Background: the two halves of a folding ruler turn on this pivot, and its squeeze supplies the friction that holds them at any angle.
- Stack along the axis, from z −2.25 mm: a 1 mm plate, a 2.5 mm disc that turns, a 1 mm plate.
- All holes are 2.5 mm; the disc's is reamed. Both plates have 90 degree countersinks on their outer faces, 3.5 mm across.
- Nothing may stand out beyond z ±2.25 mm.
- Squeeze: 40 to 230 N, set at assembly.
- Cross load: 315 N from the disc, shared by the two plates.
- Each 0.01 mm of play in the disc bows the open edge by 0.12 mm; 0.5 mm is the limit for the whole rule.
- Hand sweat and damp. 20,000 a year.

Play decides the shank. At 2.47 mm it has 0.03 mm in the reamed disc, which bows the edge by 0.37 mm and still lets the joint turn. The countersinks centre the pivot in the two plates, so no further play is added there.

It is a rivet of C260 brass, which doesn't rust. The volume pays for a heading die, so the blank comes with one head and its shank already at running size. The other end is spun over, not hammered: a swollen shank would bind in the disc. Spinning also lets the fitter stop at the right stiffness.

Set, it is 4.5 mm long with a 3.5 mm cone at each end, flush with both plates. The cross load acts on two sections of 4.8 mm², or 33 MPa in shear.

The part in CadQuery (millimetres):

```python
"""Centre pivot."""

import cadquery as cq

THICK = 4.5
CENTRE_HOLE = 2.5
PIVOT_PLAY = 0.03  # in the reamed eyes; the countersinks centre a pivot in the others
CENTRE_SINK = 0.5


def rivet_section(length, hole, shank, sink):
    """Half the section of a rivet: as set, countersunk at both ends."""
    r, head, top = shank / 2, hole / 2 + sink, length / 2
    return [
        (0, -top),
        (head, -top),
        (r, head - r - top),
        (r, top - head + r),
        (head, top),
        (0, top),
    ]


section = rivet_section(THICK, CENTRE_HOLE, CENTRE_HOLE - PIVOT_PLAY, CENTRE_SINK)

pin = cq.Workplane("XZ").polyline(section).close().revolve(360, (0, 0), (0, 1))

result = pin
```
